- Lines a hole in a robot gripper's top plate and holds the hoses and leads that pass through it, so that they neither chafe nor slip.
- Datum: the axis of the hole, 44 mm across in a 20 mm aluminium plate. One grommet goes in from each face.
- Passing through: four air hoses of 6 mm and two sensor leads of 4 mm. The leads already have their plugs on.
- It must stay in without glue or screws while the gripper speeds up and stops.
- Two per robot, so 200 a year; no moulds.

Plugs won't go through holes that fit their leads, so each hole needs a way in from the side. The grommet is a disc cut by laser from 6 mm NBR sheet, with a 0.6 mm slit from every hole to the rim.

At 45.5 mm across it is 1.5 mm larger than its seat. Pressing it in holds it there, and also pushes the slits shut. The holes are 5.4 and 3.4 mm, 0.6 mm under their hose or lead, so the rubber grips each one.

The two leads sit near the middle, 5 mm to each side. The hoses lie round them at 13 and 8 mm from the centre lines. No slit then crosses another hole, and nearly 5 mm of rubber stays outside each hose. Two discs fill 12 of the plate's 20 mm and keep the lines off both edges.

The model, in CadQuery:

```python
"""Hose grommet."""

from math import atan2, degrees
import cadquery as cq

def grid(w, h):
    return tuple((x, y) for x in sorted({-w / 2, w / 2}) for y in sorted({-h / 2, h / 2}))


GROMMET, GROMMET_GRIP, GROMMET_PRESS = 6, 0.6, 1.5  # each of two plies: its thickness, what a hole is under its cable, and what the rim is over its seat
GROMMET_SLIT = 0.6  # closes as the rim is pressed
HOSE_HOLE_D = 44
HOSE_LANES = (*((lane, 4) for lane in grid(10, 0)), *((lane, 6) for lane in grid(26, 16)))  # place and diameter
d = HOSE_HOLE_D + GROMMET_PRESS
lanes = HOSE_LANES

disc = cq.Workplane("XY").circle(d / 2).extrude(GROMMET)
for place, cable_d in lanes:
    slit = cq.Workplane("XY").box(d, GROMMET_SLIT, GROMMET, centered=(False, True, False))
    lane = (
        cq.Workplane("XY")
        .circle((cable_d - GROMMET_GRIP) / 2)
        .extrude(GROMMET)
        .union(slit)
        .rotate((0, 0, 0), (0, 0, 1), degrees(atan2(place[1], place[0])))
        .translate((*place, 0))
    )
    disc = disc.cut(lane)

result = disc
```
